A slide stainer dips baskets of glass slides into a series of lift-out reagent tanks. Heights below are measured down from the tank's rim.

- Holds 0.85 L of xylene, ethanol, acid alcohol, stain or water.
- Hangs in a deck opening of 145.2 × 65.2 mm with 5 mm corners; the deck's surface is at 28 mm. Openings lie at least 166 mm apart lengthwise and 68 mm across, centre to centre.
- A drip pan's edge lies 123 mm below the deck's surface.
- The basket's body is 98 × 31 mm, 125 mm long over its lugs, with its underside at 98 mm. It hangs from an upright flat bar 2 mm thick and 156 mm long, whose ends rest on the tank with their undersides at 6 mm.
- An arm lowers the basket, which must find the middle by itself.
- Full weight: about 11 N.
- 5,400 a year.

At 5,400 a year a mould pays for itself. PBT with 30% glass doesn't swell in xylene and withstands acid alcohol.

The body is 144 × 64 mm at the deck, 0.6 mm clear all round, and 149 mm high, which leaves 2 mm above the drip pan. A filling of 0.85 L stands about 111 mm deep, 35 mm below the rim.

Two ears, 44 mm wide and 3 mm thick, rest 8.4 mm on the deck. The mould parts at their undersides. Outside walls draft 1° both ways from there, and the inside opens upwards. The wall is 2.5 mm thick, thinning to 1.5 mm at the rim.

Centring takes two steps. Four ribs flare inwards to a 41 mm gap and keep the 31 mm basket within 5 mm of the middle. V-notches in the end walls then catch the bar up to 6 mm off and guide it into a seat 2.2 mm wide.

The model, in OpenSCAD:

```openscad
// Reagent tank.

$fn = 96;

RIM = 277;
DECK = 249;
TANK_H = 149;
TANK_L = 144;
TANK_W = 64;
TANK_WALL = 2.5;
EAR = 9;
NOTCH = 6;
NOTCH_FLAT = 1.1;
GUIDE_X = 35;
GUIDE_GAP = 41;
eps = 0.01;

// An outline of [y, z], extruded along X about the middle.
module prism(length, outline) {
    rotate([90, 0, 90])
        linear_extrude(length, center = true)
            polygon(outline);
}

// Children at the corner centres of a rounded rectangle.
module corners(l, w, r) {
    for (x = [-1, 1], y = [-1, 1])
        translate([x * (l / 2 - r), y * (w / 2 - r), 0])
            children();
}

// A tank's outside, or with wall its inside; z from the rim. The mould parts under the ears.
module tank_shape(height, part, wall = 0) {
    r = 7 - wall;
    up = -part + (wall > 0 ? eps : 0);
    down = height + part - wall;
    taper = wall > 0 ? -1 : 1;
    translate([0, 0, part])
        hull()
            corners(TANK_L - 2 * wall, TANK_W - 2 * wall, r) {
                union() {
                    cylinder(h = up, r1 = r, r2 = r - up * tan(taper));
                    translate([0, 0, -down])
                        cylinder(h = down, r1 = r - down * tan(1), r2 = r);
                }
            }
}

module notches(length) {
    top = NOTCH_FLAT + NOTCH;
    prism(length, [
        [-NOTCH_FLAT, -NOTCH], [NOTCH_FLAT, -NOTCH],
        [top, 0], [top, eps], [-top, eps], [-top, 0]
    ]);
}

// They lead a basket to where the notches gather its hanger.
module ribs() {
    thick = 3.2;
    inset = 2 * TANK_H * tan(0.5);
    half = [
        [GUIDE_GAP / 2 - 1, -TANK_H - eps],
        [GUIDE_GAP / 2 - 1, -TANK_H],
        [GUIDE_GAP / 2, -52],
        [TANK_W / 2, -15],
        [TANK_W / 2, eps]
    ];
    difference() {
        for (x = [-GUIDE_X, GUIDE_X])
            translate([x, 0, -TANK_H])
                linear_extrude(TANK_H, scale = [1 - inset / thick, 1 - inset / TANK_W])
                    square([thick, TANK_W], center = true);
        prism(2 * TANK_L, concat(
            half,
            [for (i = [len(half) - 1 : -1 : 0]) [-half[i][0], half[i][1]]]
        ));
    }
}

module reagent_room() {
    difference() {
        tank_shape(TANK_H, DECK - RIM, TANK_WALL);
        ribs();
    }
}

module ears(part) {
    thick = 3;
    r = 3;
    translate([0, 0, part])
        hull()
            corners(TANK_L + 2 * EAR, 44, r)
                cylinder(h = thick, r1 = r, r2 = r - thick * tan(1));
}

difference() {
    union() {
        tank_shape(TANK_H, DECK - RIM);
        ears(DECK - RIM);
    }
    reagent_room();
    notches(TANK_L);
}
```
